Something has to hold the slow tool drive's output ring on the end of its shaft, and come off again for service from the front.

Measure from the output's inner floor, z = 0, plus toward the tool.
- Shaft: thread M10 × 0.75 from z = 1 to 4.5, where the shaft ends. Another shaft spins inside its 7 mm bore and must stay free.
- Output: a round pocket, 15.6 mm wide and 5 mm deep. A 13 mm hexagonal hole, 15 mm over its corners, opens in its floor.
- A bearing closes the pocket at z = 5 once this part is in.

A hexagon carries the torque. This part only pulls the output back, until that clamps the inner rings of the shaft's two bearings behind it, and it resists 130 N outward. Dry air; four a year.

The pocket leaves no room for a spanner on the outside, so this is a round nut driven from its front face. One slot, 2.5 mm wide and 1.2 deep, runs straight across and gives a tubular key two notches.

The nut is 15.2 mm across. It clears the pocket by 0.2 mm all round and still covers the corners of the hexagonal hole. It bears mainly along the six flats, on π/4 × 15.2² - 0.866 × 13² = 35 mm². At 130 N that is under 4 MPa. Tightening loads it more: 2 N m gives about 2 / (0.2 × 0.010) = 1000 N, which keeps the bearings clamped against the 130 N and puts 29 MPa on the seat. 303 yields at about 200.

It is 4.5 mm high, flush with the shaft's end and 0.5 mm short of the bearing. The shaft's thread begins 1 mm up, so 3.5 mm engages, about four full turns of the fine pitch.

Tightening alone wouldn't lock it. The hexagon needs some play to slide on, so each reversal of the drive works the output under the nut, and a nut that backs off 0.5 mm rubs on the bearing. It therefore goes on with low-strength thread-locking compound, which the two notches can still break loose. The compound sets slowly on stainless steel, so the threads are degreased and wiped with its activator first. Use little, and keep it out of the 7 mm bore.

303 turns and threads cleanly, and the load asks for nothing stronger.

CAD program (build123d, mm):

```python
"""Ring nut. Its seat, the output's inner floor, is at z = 93 here; plus is toward the tool. Turned with a tubular key, once the bearing in front of it is out. Low-strength thread-locking compound locks it."""

from build123d import *

NUT_SEAT = 93
NUT_D = 15.2
NUT_L = 4.5
NUT_THREAD = 10
NUT_SLOT_W = 2.5
NUT_SLOT_DEPTH = 1.2


def outline(*corners):
    """A half section in the XZ plane from (diameter, z) or (diameter, z, chamfer)."""
    spots, points = [Vector(c[0] / 2, 0, c[1]) for c in corners], []
    for k, (corner, spot) in enumerate(zip(corners, spots)):
        beside = (spots[k - 1], spots[(k + 1) % len(spots)])
        points += [spot + (other - spot).normalized() * corner[2] for other in beside] if len(corner) > 2 else [spot]
    return Face(Wire.make_polygon(points))


def turn(section, frame=Location(), mode=Mode.ADD):
    revolve(frame * section, Axis(frame), mode=mode)


def block(x0, x1, y0, y1, z0, z1, mode=Mode.SUBTRACT):
    add(Solid.make_box(x1 - x0, y1 - y0, z1 - z0, Plane((x0, y0, z0))), mode=mode)


top = NUT_SEAT + NUT_L
with BuildPart() as nut:
    turn(outline((NUT_THREAD, NUT_SEAT), (NUT_D, NUT_SEAT), (NUT_D, top, 0.3), (NUT_THREAD, top)))
    block(-NUT_D, NUT_D, -NUT_SLOT_W / 2, NUT_SLOT_W / 2, top - NUT_SLOT_DEPTH, top)

result = nut.part
```
